- Beam and guide base of a gantry's cross axis, mounted on edge, its 110 mm width upright. 100 a year; three other axes use the same section, 256 m a year in all.
- Datum: motor end, underside, centreline.
- Brackets: M5 screws at 86, 116, 686 and 716 along, ±16 across. The beam's lower side stands on their toes, 24 deep, which set it level.
- Two rails 15 wide, 700 long, centred ±31.5, M4 every 60 from 42.
- The carriage is 95 wide where it passes between the walls; its wings pass over them 46.5 up.
- End plates: M3 at ±51, 5 and 39 up; 3 mm dowels at ±31.5, 5 up.
- Sensors 8 high on the floor, M3 at 126, 156 and 610, which lie 5, -5 and 5 across, plus being toward the upper side; a 10 mm socket passes through at 195, its block held by M3 at 185 and 205, -6 and 6 across.
- Cable tray on the upper side: M3 at 26, 256, 486 and 716, and M4 for a cable chain at 203 and 219, all 5 up.
- 15 kg moves along it, 5 kg of that 0.31 m in front.

With 256 m a year of one section, a die pays, so the base is a 6063 extrusion: sawn to 740 mm, milled and drilled.

The floor is 6 mm thick and rises to 10 mm under the rails. A shoulder 1.5 mm high outside each rail sets it straight. Rail seats and wall lips are milled together, so the carriage keeps an even 0.7 mm at each lip. The walls are 4 mm thick, 3 mm at the groove along their outside, and 6.8 mm at the top, where the upper end screws need metal. At 45 mm high they pass 1.5 mm under the wings.

On edge, the floor alone has 6 x 110³ / 12 = 665,000 mm⁴, so 15 kg at the middle of the 600 mm span sags it 0.014 mm. An open channel is soft in twist, though, and the overhung 5 kg will show at the tool. Its torsion constant, the sum of b t³ / 3, is about 33,000 mm⁴. At mid-span the 5 kg puts 7,600 N mm into each half, which turns the bare base by 7,600 x 300 / (26,000 x 33,000) = 0.0027 rad and dips the tool 0.8 mm. The rails take some of this, and the other 10 kg adds to it. When down, the tool is 120 mm below the beam's middle, so the turn also swings it back by 0.0027 x 120 = 0.3 mm. So dip and swing must be measured along the stroke with the 5 kg on and the tool down, and corrected in Z and Y; the tilt, about 0.15°, stays. Closing the channel would stiffen it but shut the carriage out. Closed chambers under the floor would not, but would make all four modules deeper.

The tray's screws enter the thick corner beside the floor. A groove along the floor holds a sensor lead.

The part in CadQuery (millimetres):

```python
"""X base."""

import cadquery as cq

PITCH = {3: 0.5, 4: 0.7}
TAP_DRILL = {3: 2.5, 4: 3.3}
CLEARANCE = {5: 5.5}


def grid(xs, ys):
    """Every combination of the given coordinates."""
    return [(x, y) for x in xs for y in ys]


def pair(half, middle=0):
    return [middle - half, middle + half]


def mirrored(half):
    """A closed outline from its right half."""
    return [*half, *((-a, b) for a, b in reversed(half))]


TABLE_W = 710
HALF, WALL_H, WALL_T, WALL_CHAMFER = 55, 45, 4, 3
FLOOR_T, PAD_Z, PAD_IN, SHOULDER_Z, PORT_IN = 6, 10, 23.5, 11.5, 48.2
RAIL_Y = 31.5
RAIL_W = 15
RAIL_PITCH = 60
RAIL_END = 20
RAIL_SETBACK = 18
BLOCK_TOP = PAD_Z + 24
CARRIAGE_L = 108
FLAG_L = 90
NUT_FLANGE_T = 10
DRIVE_BOSS = 19
SENSOR_SCREW = 11
SENSOR_Y = 5
SENSOR_OVERRUN = 3
HOME_OFFSET = 30
SPLITTER_OFFSET = 80
LEAD_HOLE = 12
GROOVE_W, GROOVE_MOUTH, GROOVE_Z = 3.4, 2.6, (2.3, 5.5)  # a 3 mm sensor lead snaps into this groove in the floor
MOUNT_Y = pair(16)
SIDE_GROOVES = [(0, 7.5), (0.8, 7.5), (0.8, 8.5), (0, 8.5), (0, 13), (1, 13.5), (1, 17), (0, 17.5)]  # depth and height
BASE_SECTION = mirrored([
    (HALF, 0), *((HALF - depth, z) for depth, z in SIDE_GROOVES),
    (HALF, WALL_H - WALL_CHAMFER), (HALF - WALL_CHAMFER, WALL_H), (PORT_IN, WALL_H), (PORT_IN, BLOCK_TOP + 2),
    (HALF - WALL_T, BLOCK_TOP), (HALF - WALL_T, SHOULDER_Z), (RAIL_Y + RAIL_W / 2, SHOULDER_Z),
    (RAIL_Y + RAIL_W / 2, PAD_Z), (PAD_IN, PAD_Z), (PAD_IN - 1, FLOOR_T),
    (GROOVE_MOUTH / 2, FLOOR_T), (GROOVE_MOUTH / 2, GROOVE_Z[1]), (GROOVE_W / 2, GROOVE_Z[1] - 0.5), (GROOVE_W / 2, GROOVE_Z[0])])
PORTS = (pair(51), (5, 39))

Y_MIDDLES = (HALF, TABLE_W - HALF)
BEAM_SCREWS = 15
X_START, Z_MIDDLE = 756, 484
LENGTH = 740
CARRIAGE = X_START - Z_MIDDLE - CARRIAGE_L // 2  # the place of the carriage's nut end
STROKE = (-310, 90)  # counts against the module's x
MOUNTS = [X_START - y for middle in Y_MIDDLES for y in pair(BEAM_SCREWS, middle)]
RAIL_HOLES = range(LENGTH - RAIL_SETBACK - RAIL_END, DRIVE_BOSS + RAIL_END, -RAIL_PITCH)

# Drive-end limit, home and idle-end limit: x, y and the way that each one's lead points.
# The nut's flange and the flag behind it make one target, 100 long, which stays over a limit until the carriage is on its bumpers.
NEAR, FAR = sorted(CARRIAGE - s for s in STROKE)
FIRST = NEAR - NUT_FLANGE_T - SENSOR_OVERRUN
SENSORS = [(FIRST, SENSOR_Y, 1), (FIRST + HOME_OFFSET, -SENSOR_Y, 1), (FAR + FLAG_L + SENSOR_OVERRUN, SENSOR_Y, -1)]
SPLITTER = FIRST + SPLITTER_OFFSET

END_SCREW_X = (27, 43)
X_TRAY_SCREW_Y = range(40, 740, 230)
X_CHAIN_Y = 510  # the fixed end's pivot
SIDE_SCREW_Z = 5
END_DOWEL_Y = pair(RAIL_Y)
END_DOWEL_Z = 5


def drill(plane, at, d, depth):
    """Round cutters that run from the plane along its normal."""
    return cq.Workplane(plane).pushPoints(at).circle(d / 2).extrude(depth)


def tap(plane, at, size, depth):
    """Cutters for blind threads, with the tap drill's runout."""
    return drill(plane, at, size, depth).union(drill(plane, at, TAP_DRILL[size], depth + 2 * PITCH[size]))


base = cq.Workplane("YZ").polyline(BASE_SECTION).close().extrude(LENGTH)

# floor: mounting screws, rail screws, lead hole, splitter and sensor screws
bottom = cq.Plane.named("XY")
small_screws = [(SPLITTER + s * 10, s * 6) for s in (1, -1)] + [(x + tail * SENSOR_SCREW, y) for x, y, tail in SENSORS]
base = (
    base
    .cut(drill(bottom, grid(MOUNTS, MOUNT_Y), CLEARANCE[5], FLOOR_T))
    .cut(drill(bottom, grid(RAIL_HOLES, pair(RAIL_Y)), 4, PAD_Z))
    .cut(drill(bottom, [(SPLITTER, 0)], LEAD_HOLE, FLOOR_T))
    .cut(drill(bottom, small_screws, 3, FLOOR_T))
)

# both ends: screws and dowels
end = cq.Plane.named("YZ")
for holes in (tap(end, grid(*PORTS), 3, 11), drill(end, grid(END_DOWEL_Y, [END_DOWEL_Z]), 3, 6)):
    base = base.cut(holes).cut(holes.mirror("YZ").translate((LENGTH, 0, 0)))

# side: screws of the chain's tray and of its fixed end
side = cq.Plane.named("XZ", origin=(0, HALF, 0))
tray_screws = [(X_START - y, SIDE_SCREW_Z) for y in X_TRAY_SCREW_Y]
chain_screws = [(X_START - X_CHAIN_Y - x, SIDE_SCREW_Z) for x in END_SCREW_X]
base = base.cut(tap(side, tray_screws, 3, 8)).cut(tap(side, chain_screws, 4, 9))

result = base
```
